A small support for a drone's flight controller, 60 a year, inside a closed body.

It stands on four M3 threaded posts. Taking the middle of the pattern at the posts' top as the datum, they are at x = ±28, y = ±40 mm. The body's upper plate lies 23.4 mm above that datum.

The controller is 45 x 85 x 17 mm, with its length along y, and weighs 90 g. It is stuck on a damping pad of the same plan size, 2 mm thick, and senses motion, so the support should not flutter.

A bare power board at up to 50 V lies 12 mm below, and nothing conducting should be able to drop or bend onto it. The air may reach well over 40 °C.

A live board underneath rules out sheet metal, so the tray is phenolic laminate: it insulates, is stiff and doesn't mind the heat.

Height is the tight measure. Controller and pad take 19 of the 23.4 mm. With 3 mm of laminate 1.4 mm stays free under the upper plate; a 5 mm tray would not fit. Three millimetres are stiff enough for 90 g on posts 56 and 80 mm apart.

The plate is 66 x 96 mm with 6 mm corners, which puts 5 mm of material beyond the screws' centres at the sides and 8 at the ends. The four holes are 3.4 mm. The screws' heads lie just outside the controller.

A slot of 20 x 60 mm in the middle saves some 4 g and still leaves the pad a border of 12.5 mm to stick on. Everything is one flat outline, so a router cuts it from sheet in one go.

The model, in build123d:

```python
"""Tray."""

from build123d import *

CLEAR = {2: 2.4, 3: 3.4, 4: 4.5}  # clearance hole of each thread
BOARD_SCREWS = [(x, y) for x in (-28, 28) for y in (-40, 40)]
TRAY = (66, 96)
TRAY_T = 3
TRAY_SLOT = (20, 60)
DOWN = (0, 0, -1)
ON_FLOOR = (Align.CENTER, Align.CENTER, Align.MIN)


def at_height(points, z):
    return [(x, y, z) for x, y in points]


def holes(diameter, depth, places, way=DOWN):
    with Locations(*[Plane(place, z_dir=way) for place in places]):
        Cylinder(diameter / 2, depth, align=ON_FLOOR, mode=Mode.SUBTRACT)


with BuildPart() as tray:
    with BuildSketch():
        RectangleRounded(*TRAY, 6)
        SlotOverall(TRAY_SLOT[1], TRAY_SLOT[0], rotation=90, mode=Mode.SUBTRACT)
    extrude(amount=TRAY_T)
    holes(CLEAR[3], TRAY_T, at_height(BOARD_SCREWS, TRAY_T))

result = tray.part
```
